- Gives the clevis pin of a brake lever a hard bearing surface.
- Datum: the eye's axis, at one face of the lever's arm.
- Arm: ductile iron, 14 mm thick, with a reamed 18.00 mm hole right through.
- Pin: steel, 14.0 mm, held in a clevis whose jaws are 16 mm apart and centred on the arm.
- The pin presses with up to 12.5 kN across the axis, and rocks by up to 38 degrees at each brake application.
- Must stay in place without any other piece to hold it.
- Water, salt and grit reach it.
- 100,000 a year, one per lever.

Soft iron would wear quickly under a rocking pin, so the eye gets a hardened bush of bearing steel, 100Cr6. It is turned from tube, hardened, then ground inside and out.

The outside is 18.05 mm, a 0.05 mm press fit that holds it in the arm. The bore is 14.1 mm. Pressing in closes it by 0.05 mm at most, so the pin stays free.

At 14 mm long it ends flush with the arm and leaves the clevis its side play. The 0.5 mm chamfers lead bush and pin in. They leave 13 mm of bearing length, so the pressure is 12,500 / (14 x 13) = 69 MPa, modest for hard steel.

The bush alone doesn't withstand water and salt: 100Cr6 rusts, nothing seals the bore, and rust can bind a pin that has as little as 0.05 mm of play. So pin and bore are coated with water-resistant grease when the clevis is fitted, and again at each brake service. Water slowly washes the grease out of the open bore, so the fitting and service instructions have to call for it.

The part in CadQuery (millimetres):

```python
"""Arm bush."""

import cadquery as cq

ARM_T = 14
PIN_D = 14.1  # for a 14 mm clevis pin, greased at fitting and at each brake service
BUSH_D = 18.05


def chamfered_tube(outer, inner, height, edge):
    o, i = outer / 2, inner / 2
    return [(i + edge, 0), (o - edge, 0), (o, edge), (o, height - edge), (o - edge, height), (i + edge, height), (i, height - edge), (i, edge)]


result = (
    cq.Workplane("XZ")
    .polyline(chamfered_tube(BUSH_D, PIN_D, ARM_T, 0.5))
    .close()
    .revolve(360, (0, 0, 0), (0, 1, 0))
)
```
